You are designing the pressure wall of a coolant filter, 600 a year (two per cabinet).

Heights are from the top of its floor plate, a 228 disc in stainless 316. At 437.1 a bolting ring, 310 across, sits on the wall. A cartridge, 168 in diameter and 450 long, is lowered in from above and stands on the axis. Coolant enters it from below and flows outwards through the mesh, at up to 1,250 l/min.

It leaves by a 139.7 × 3.2 side pipe in 316, with its axis at 299.6. Opposite goes a drain socket, 32 across with a 24.8 spigot, as low as welding allows; what stays below it is kept from the pump by a 40 high rim. The liquid is 25% propylene glycol at 10 bar; the test is at 15.

Coolant has to travel round the cartridge to reach the outlet, so the gap matters. Stock 219 × 4 pipe has a bore of 211, which leaves 21.5 all round: 12,800 mm², close to the side pipe's own 13,960. It also leaves a rim of 4.5 on the floor plate for the weld.

The plain wall sees 1 × 211 / 8 = 26 MPa at 10 bar. The edge of the outlet is the weak place. Setting pressure area against metal area there gives 12,100 / 197, about 61 MPa, which the 15 bar test has to confirm.

The outlet's hole is 133, just under the side pipe's bore, so the pipe sits on the wall around it. The drain's 25 hole is 25 above the floor, which leaves 9 under the socket for the torch.

Material is 316. The pipe is sawn to 437.1, hole-sawn in a jig, TIG welded with purge and passivated.

CAD program (CadQuery, mm):

```python
"""Shell. The top of the floor plate, from which heights are given, lies at z = 220."""

import cadquery as cq

DN200 = (219, 4)
BOSS_HOLE = 25
HOLE_SAWS = {"Stub": 76, "Branch": 133, "Vessel valve": 32}
JOINT = 2.5
FLOOR_Z = 220
SHELL_DRAIN = 25
CARTRIDGE = 450
LID_T = 20
END_JOINT = 4.8
LID_Z, NOZZLE_DROP = FLOOR_Z + CARTRIDGE + 2 * END_JOINT, 160
NOZZLE_Z = LID_Z - NOZZLE_DROP

z0, z1 = FLOOR_Z, LID_Z - JOINT - LID_T

pipe = (
    cq.Workplane("XY", origin=(0, 0, z0))
    .circle(DN200[0] / 2)
    .circle(DN200[0] / 2 - DN200[1])
    .extrude(z1 - z0)
)
branch_hole = (
    cq.Workplane("YZ", origin=(0, 0, NOZZLE_Z))
    .circle(HOLE_SAWS["Branch"] / 2)
    .extrude(DN200[0])
)
drain_hole = (
    cq.Workplane("YZ", origin=(0, 0, FLOOR_Z + SHELL_DRAIN))
    .circle(BOSS_HOLE / 2)
    .extrude(-DN200[0])
)

result = pipe.cut(branch_hole).cut(drain_hole)
```
